The neck of a 350 A MIG torch is live, and the clamp that holds it is bolted to a carriage with ball bearings and electronics. Design the piece that goes between them. The neck is a plain 16 mm cylinder. The clamp is aluminium, with a 22 mm bore 25 mm long and a 2 mm slit on one side, and a hand knob draws it shut. The torch stands at about 45°, handle up.

The neck gets hot in long runs, too hot for common plastics, and there is spatter. The torch and its lead weigh 1 kg, and the lead may pull with 20 N. The welder slides the torch along now and then, and your piece must not wander down out of the clamp. Two torches to a carriage, so 600 a year.

What's left between neck and clamp is 3 mm all round, and that is the wall. It insulates far beyond a welding voltage of some tens of volts.

The piece has to pass the knob's squeeze on to the neck, so it is slit along its whole length. The 1.5 mm slit lets the bore close by almost 0.5 mm in diameter, more than the fits need. The outside is 0.04 mm under the clamp's bore, so it goes in by hand.

Phenolic laminate stays hard when hot, where a thermoplastic would creep and let the torch slip. It also chars rather than melts under spatter.

The body is as long as the clamp, 25 mm, and its slit is set in line with the clamp's, so the only metal that faces the neck directly is the knob's M6 screw, which crosses the clamp's slit 8 mm away from the neck. At the upper end a lip, 25 mm across and 1.5 mm thick, rests on the clamp and keeps the sleeve from sliding down. It is turned and reamed from rod, then slit on the mill.

The model, in CadQuery:

```python
"""Insulating sleeve. Slit, so that it closes on the torch's neck; it keeps the welding current out of the carriage."""

import cadquery as cq

RUNNING = 0.04
CLAMP_H = 25
CLAMP_BORE = 22
NECK_D, INSULATOR_LIP_D, INSULATOR_LIP, INSULATOR_SLIT = 16, 25, 1.5, 1.5


def turned(*outline):
    """The solid that an outline of (radius, z) sweeps about z."""
    return cq.Workplane("XZ").polyline(outline).close().revolve(360, (0, 0), (0, 1))


bore, r, h = NECK_D / 2, (CLAMP_BORE - RUNNING) / 2, CLAMP_H / 2
slit = cq.Workplane("XY").box(INSULATOR_SLIT, CLAMP_BORE, 2 * CLAMP_H, centered=(True, False, True))

result = turned(
    (bore, -h), (r - 0.5, -h), (r, 0.5 - h), (r, h), (INSULATOR_LIP_D / 2, h),
    (INSULATOR_LIP_D / 2, h + INSULATOR_LIP), (bore, h + INSULATOR_LIP),
).cut(slit)
```
